- One of the three inner slats of a potting table's low shelf, which holds tools and soil bags.
- Datum: centre of the slat's underside, x along the table.
- It lies on three battens, 40 mm wide and 18 mm thick, at x = -450, 0 and 450, and on end rails, 20 mm wide, at x = ±547.5.
- Each batten has two 4.5 mm countersunk holes, 22 mm either side of the slat's centreline, for 3.5 x 30 mm screws from below.
- Slats repeat every 90.5 mm across the shelf.
- The table's top ends at x = ±600; the slat should not stick out beyond it.
- Worst load: a 25 kg bag on one slat, between battens.
- Rain and wet soil, with drying between. 6,000 a year.

A bag between battens sets the thickness. In oiled acacia, 88 x 15 mm, the slat sees 250 x 450 / 4 / 3,300 = 8.5 MPa, which is comfortable for a hardwood.

At a 90.5 mm pitch, an 88 mm width leaves 2.5 mm gaps. Water drains through them, and each slat can swell by 2.8% before it touches its neighbour. The length of 1,155 mm carries it past both end rails and keeps it 22.5 mm inside the table's top at each end.

The screws come through 18 mm of batten and enter 12 mm. I drill 2.5 mm pilots 12.5 mm deep, so the top face stays unbroken with 3 mm over each screw tip. Two screws across the width hold the slat flat. The moulder eases the long edges to 1.5 mm; after that the slat only needs sawing and drilling.

The part in CadQuery (millimetres):

```python
"""Shelf slat. The origin is the middle of the board, 7.5 mm above the datum on its underside."""

import cadquery as cq

EASE = 1.5  # radius on the edges of the wood
ROOM = 1
PILOT = 2.5
SLAT_SCREW = 30
SLAT_T = 15
BATTEN_T = 18
SLAT_SCREW_YS = (-22, 22)
SLAT_PILOT_DEPTH = SLAT_SCREW - BATTEN_T + ROOM / 2
FRAME_L = 1155
SLAT_W = 88
BATTEN_XS = (-450, 0, 450)


def board(length, width, height):
    """Moulded stock along x, with eased edges."""
    return cq.Workplane("XY").box(length, width, height).edges("|X").fillet(EASE)


screw_ys = SLAT_SCREW_YS

slat = (
    board(FRAME_L, SLAT_W, SLAT_T)
    .faces("<Z")
    .workplane(origin=(0, 0, 0))
    .pushPoints([(x, y) for x in BATTEN_XS for y in screw_ys])
    .hole(PILOT, SLAT_PILOT_DEPTH)
)

result = slat
```
